A lead screw runs inside a stainless tube, 40 mm outside and 30 mm inside, and needs a bearing carrier at each end of the tube. The unit is a bench machine that is set by handwheel.

Take the tube's end face as datum. The bearing is a double-row 3000: 10 mm bore, 26 mm outside, 12 mm wide. Its inner face must lie 30 mm inside the tube, where the screw's shoulder meets the inner ring. At one end the screw's 10 mm journal passes out through the carrier, and a handwheel hub turns 4 mm beyond the datum. At the other end a split clamp, bored 40.1 mm, slides on over the carrier and grips the tube; it reaches 2 mm beyond the datum. The tube, with its carriers in, also slides through guide rings of 40.1 mm bore. The screw pushes outward on one carrier or the other, with up to 1.8 kN. The tube's wall may be drilled. The carrier must come out again for a change of bearing. 200 a year.

Thrust always pushes the carrier out of the tube, so the bearing needs a shoulder on its outer side and the carrier needs a positive hold. I turn it from 6061 bar, with spigot and bearing seat cut in one chucking so that they run true to each other.

The spigot is 29.7 mm across and 30 mm long. The bearing seat takes its inner 12 mm, which puts the bearing's face where the screw's shoulder wants it. That leaves a wall of about 1.9 mm round the bearing, with the tube close behind it. A 19 mm bore clears the journal and the inner ring, and still backs the outer ring.

Three radial M4 threads, 9 mm from the tube's end, take countersunk screws through the tube's wall. At 1.8 kN each carries 600 N in shear, under 70 MPa. A 39.6 mm collar, 3 mm thick, covers the tube's edge and stays 1 mm clear of the handwheel. At the tube's own 40 mm it could jam in the clamp and the guide rings: the spigot's play lets it sit 0.15 mm off centre, and they leave only 0.05 mm all round. At 39.6 mm it reaches 19.95 mm from the axis at most, and so stays within the tube's outline.

The part in build123d (millimetres):

```python
"""End plug."""

import math
from build123d import *

Z = Vector(0, 0, 1)
CUT = Mode.SUBTRACT
LEAD_IN = 0.5
BEARING_GRIP = 0.01
BEARINGS = {"608": (8, 12.5, 22, 7), "688": (8, 10.6, 16, 5), "3000": (10, 16, 26, 12)}  # bore, inner ring, outside, width
TUBE_D = 40
TUBE_WALL = 5
PLUG_COLLAR = 3
PLUG_COLLAR_D = 39.6  # within the tube's outline, even when the spigot sits off centre by its play
PLUG_LONG = 30
PLUG_PLAY = 0.3
PLUG_SCREW = 9
PLUG_SCREWS = 3
PLUG_BORE = 19


def seat(point, way):
    """A place at that point whose z points that way."""
    return Plane(origin=point, z_dir=way).location


def turned(profile, points=((0, 0, 0),), way=Z, mode=Mode.ADD):
    """Revolves (diameter, height) pairs about an axis through each point."""
    half = Face(Wire.make_polygon([(d / 2, 0, h) for d, h in profile]))
    body = Solid.revolve(half, 360, Axis.Z)
    add([seat(p, way) * body for p in points], mode=mode)


def drill(points, way, d, deep, sink=0, point=False):
    """Holes from these points; sink is the diameter of a 90 degree countersink or lead-in."""
    mouth = [(sink, 0), (d, (sink - d) / 2)] if sink else [(d, 0)]
    turned([(0, 0), *mouth, (d, deep), (0, deep + 0.3 * d * point)], points, way, CUT)


def around(centre, d, count, start=0):
    return [(centre[0] + d / 2 * math.cos(a), centre[1] + d / 2 * math.sin(a)) for a in (math.radians(start + 360 * k / count) for k in range(count))]


PLUG_D, PLUG_SEAT = TUBE_D - 2 * TUBE_WALL - PLUG_PLAY, PLUG_LONG - BEARINGS["3000"][3]
PLUG_OUTSIDE = [(PLUG_COLLAR_D - 2, -PLUG_COLLAR), (PLUG_COLLAR_D, 1 - PLUG_COLLAR), (PLUG_COLLAR_D, 0), (PLUG_D, 0), (PLUG_D, PLUG_LONG - LEAD_IN), (PLUG_D - 2 * LEAD_IN, PLUG_LONG)]
PLUG_FIT = BEARINGS["3000"][2] - BEARING_GRIP
PLUG_INSIDE = [(PLUG_FIT + 2 * LEAD_IN, PLUG_LONG), (PLUG_FIT, PLUG_LONG - LEAD_IN), (PLUG_FIT, PLUG_SEAT), (PLUG_BORE, PLUG_SEAT), (PLUG_BORE, -PLUG_COLLAR)]

with BuildPart() as plug:
    turned(PLUG_OUTSIDE + PLUG_INSIDE)
    for way in map(Vector, around((0, 0), 2, PLUG_SCREWS)):
        drill([way * (PLUG_D / 2) + Z * PLUG_SCREW], -way, 4, PLUG_D / 2 - PLUG_BORE / 4)

result = plug.part
```
